This is the shaft of a direct-drive gimbal joint on a drone. Measure along the axis from the housing's front face. Two 6803 bearings, 17 mm bore and 5 mm wide, start at 0 and 14, with a spacer between their inner rings, and a brass ring threaded M16 × 1 and 5 mm long locks them from behind. A motor rotor with a 14 mm bore fills 25 to 37, and a magnet 6 mm across and 3 mm thick must end at 40, on the axis, for an encoder.

In front, at −7, sits the driven piece, with a 10 mm pilot bore and four 3.4 mm holes on an 18 mm square; stop pins leave 40 mm of diameter free there. The worst joint carries 57 N, 153 mm ahead of the front bearing's middle, and 1.05 N m of torque. 120 a year.

Bearing seats, rotor seat and thread must share one axis, so they are turned in one chucking. The diameters step down toward the rear, and bearings, lock ring and rotor go on from that end.

The overhung load bends the shaft with 8.7 N m at the front bearing: 8,700 / (π × 17³ / 32) = 18 MPa. Aluminium 7075-T6 carries that at a third of steel's weight.

The seat is 17.005 mm, a light press for the inner rings. It ends 0.2 mm short of the rear bearing's back face, so the lock ring clamps the bearing and never bottoms on the shaft. A 14.5 mm relief lets the thread run out behind it.

The front flange is 34 mm across and 6 mm thick, inside the stop pins, with four M3 threads and a pilot 2 mm long. A 19.5 mm step touches only the bearing's inner ring. A pocket in the rear end takes the magnet.

The part in build123d (millimetres):

```python
"""Joint shaft."""

from build123d import *

LEAD_IN = 0.5
BEARING_GRIP = 0.005
JOINT_BEARING, JOINT_BEARINGS_Z = (17, 26, 5), (0, 14)                          # 6803
TORQUE_Z = 25
TORQUE_BORE = 14
FLANGE_D, FLANGE_Z, FLANGE_SQUARE, FLANGE_PILOT, JOINT_SHAFT_END = 34, -7, 18, 10, 40
RELIEF, RELIEF_D, SEAT_SHORT = 1.5, 14.5, 0.2               # thread relief behind the rear bearing's seat
LOCK_Z = JOINT_BEARINGS_Z[1] + JOINT_BEARING[2]
BELOW = (Align.CENTER, Align.CENTER, Align.MAX)
Z = Vector(0, 0, 1)


def facing(x, y, z, way):
    """A place on a face whose normal is way."""
    return Plane((x, y, z), z_dir=way).location


def drill(d, depth):
    Cylinder(d / 2, depth, align=BELOW, mode=Mode.SUBTRACT)


def half_section(*corners):
    """The section of a round piece from corners (diameter, z) or (diameter, z, chamfer)."""
    flat, points = [Vector(c[0] / 2, c[1]) for c in corners], []
    for k, (corner, p) in enumerate(zip(corners, flat)):
        points += [p + (flat[n % len(flat)] - p).normalized() * corner[2] for n in (k - 1, k + 1)] if len(corner) > 2 else [p]
    return Plane.XZ * Face(Wire.make_polygon(points))


d, end = JOINT_BEARING[0] + BEARING_GRIP, LOCK_Z - SEAT_SHORT
pilot, seat = FLANGE_PILOT - 0.04, TORQUE_BORE - 0.05
with BuildPart() as part:
    revolve(half_section((0, FLANGE_Z - 2), (pilot, FLANGE_Z - 2, LEAD_IN), (pilot, FLANGE_Z), (FLANGE_D, FLANGE_Z, 0.3), (FLANGE_D, -1, 0.3), (19.5, -1), (19.5, 0), (d, 0), (d, end, 0.3),
                         (RELIEF_D, end), (RELIEF_D, end + RELIEF), (16, end + RELIEF), (16, TORQUE_Z, 0.7), (seat, TORQUE_Z), (seat, JOINT_SHAFT_END, LEAD_IN),
                         (6.1, JOINT_SHAFT_END), (6.1, JOINT_SHAFT_END - 3), (0, JOINT_SHAFT_END - 3)))
    with Locations(facing(0, 0, FLANGE_Z, -Z)), GridLocations(FLANGE_SQUARE, FLANGE_SQUARE, 2, 2):
        drill(3, 6)

result = part.part
```
